Design the vacuum chuck that spins a wafer at up to 8,000 rpm in a spin coater. Depths are from the wafer's underside.

1. Wafer: 50.8 mm across, 1.3 g. Its back must stay dry. Lying 1 mm off centre it pulls sideways with 0.9 N; vacuum is at least 50 kPa, friction 0.2.
2. Shaft: 7.97 mm across up to 18.5 mm deep, then a 1:5 taper to 6.47 mm at 11 mm. Above that, a 6 mm tip with a flat 2.4 mm from the axis ends 4.5 mm deep. Vacuum comes through its 3 mm bore, and the joint must be tight.
3. A fixed nose, 29.95 mm outside and 20 mm inside, ends 3 mm deep. Inside it, 23.7 mm of depth is free. Keep liquid out of it.
4. Motor torque: 0.1 N m at most.
5. Run-out: 0.05 mm at most.
6. It comes off by hand for cleaning.
7. It meets photoresist, isopropanol and water. 120 a year.

Run-out decides how the chuck sits. A plain bore with 0.03 mm of play over 8 mm would let the rim tip by 0.03 / 8 × 20 = 0.075 mm, so the chuck seats on the shaft's taper alone. The D-shaped socket above has 0.2 mm of play and only drives. Below the taper, a groove 10.5 mm across squeezes a 7.5 × 1.5 mm O-ring by 16% and seals the vacuum.

The face is 40 mm across, so the wafer overhangs by 5.4 mm and keeps liquid from the grooves. Three ring grooves and a cross channel cover about 205 mm². At 50 kPa they hold with 10 N, and friction resists 2 N, twice the 0.9 N needed.

The skirt reaches 1 mm down over the nose, so that drips fall outside. A 1.5 mm bevel under the rim gives fingertips a hold.

Aluminium 6061 is turned and milled. The face is then lapped with the chuck on a taper arbor, which makes it square to its seat, and the piece is anodised.

CAD program (CadQuery, mm):

```python
"""Chuck. Carries a 50.8 wafer, which overhangs it. It drops over the shaft's flat before its O-ring grips, and seats on the taper alone.
Heights count up from the hub's lower end; the wafer's underside lies at 23."""

import cadquery as cq

BREAK, LEAD_IN = 0.3, 0.5  # chamfers on free edges and on fits
PLAY = 0.03  # of spigots and slide fits, off the shaft
CHUCK_D = 40
CHUCK_T = 4
GROOVES, GROOVE_W, GROOVE_DEPTH = (11, 18, 29), 1, 0.4
CHANNEL_ANGLE = 110
CHUCK_H, HUB_D, SKIRT_BORE, SKIRT_DEPTH, FINGER_BEVEL = 23, 15, 35, 1.8, 1.5
SOCKET_DEPTH, SOCKET_CORNER, SOCKET_PLAY = 19, 1.6, 0.2
SOCKET_RING = 2.5
RING_GROOVE_D = 10.5
RING_GROOVE_W = 2
TAPER, TAPER_START, TAPER_L = 1 / 5, 4.5, 8  # DIN 254
BEARING_BORE = 8
SHAFT_BORE = 3
TIP_D = 6
SHAFT_FLAT = 2.4
SLIDE_SEAT = BEARING_BORE - PLAY
TAPER_END = SLIDE_SEAT - TAPER * TAPER_L


def turned(*outline):
    """Revolves an outline of (diameter, height) about z."""
    points = [(d / 2, z) for d, z in outline]
    return cq.Workplane("XZ").polyline(points).close().revolve(360, (0, 0, 0), (0, 1, 0))


def chuck_socket(z, depth):
    """The D that the shaft's flat drives"""
    flat = cq.Workplane("XY", origin=(0, SHAFT_FLAT + SOCKET_PLAY, z)).box(TIP_D, 2, depth, centered=(True, False, False))
    return (
        cq.Workplane("XY", origin=(0, 0, z))
        .circle((TIP_D + SOCKET_PLAY) / 2)
        .extrude(depth)
        .cut(flat)
        .edges("|Z")
        .edges(">Y")
        .fillet(SOCKET_CORNER)
    )


skirt, ceiling, round_depth, mouth = CHUCK_H - CHUCK_T, CHUCK_H - CHUCK_T + SKIRT_DEPTH, TAPER_START + TAPER_L, SLIDE_SEAT + SOCKET_PLAY
chuck = turned(
    (mouth + 2 * LEAD_IN, 0), (HUB_D - 2 * LEAD_IN, 0), (HUB_D, LEAD_IN), (HUB_D, ceiling), (SKIRT_BORE, ceiling), (SKIRT_BORE, skirt),
    (CHUCK_D - 2 * FINGER_BEVEL, skirt), (CHUCK_D, skirt + FINGER_BEVEL),  # fingertips hook under the rim
    (CHUCK_D, CHUCK_H - BREAK), (CHUCK_D - 2 * BREAK, CHUCK_H), (SHAFT_BORE, CHUCK_H), (SHAFT_BORE, round_depth),
    (TAPER_END, round_depth), (mouth, TAPER_START - SOCKET_PLAY / TAPER), (mouth, 0.8),
)
chuck = chuck.cut(chuck_socket(round_depth, SOCKET_DEPTH - round_depth))

ring_groove = (
    cq.Workplane("XY", origin=(0, 0, SOCKET_RING - RING_GROOVE_W / 2))
    .circle(RING_GROOVE_D / 2)
    .extrude(RING_GROOVE_W)
)
chuck = chuck.cut(ring_groove)  # squeezes the O-ring by 16%

top = cq.Workplane("XY", origin=(0, 0, CHUCK_H))
grooves = (
    top.transformed(rotate=(0, 0, CHANNEL_ANGLE))
    .rect(GROOVES[-1], GROOVE_W)
    .extrude(-GROOVE_DEPTH)
)  # leads the vacuum to the rings
for d in GROOVES:
    ring = (
        cq.Workplane("XY", origin=(0, 0, CHUCK_H))
        .circle((d + GROOVE_W) / 2)
        .circle((d - GROOVE_W) / 2)
        .extrude(-GROOVE_DEPTH)
    )
    grooves = grooves.union(ring)

result = chuck.cut(grooves)
```
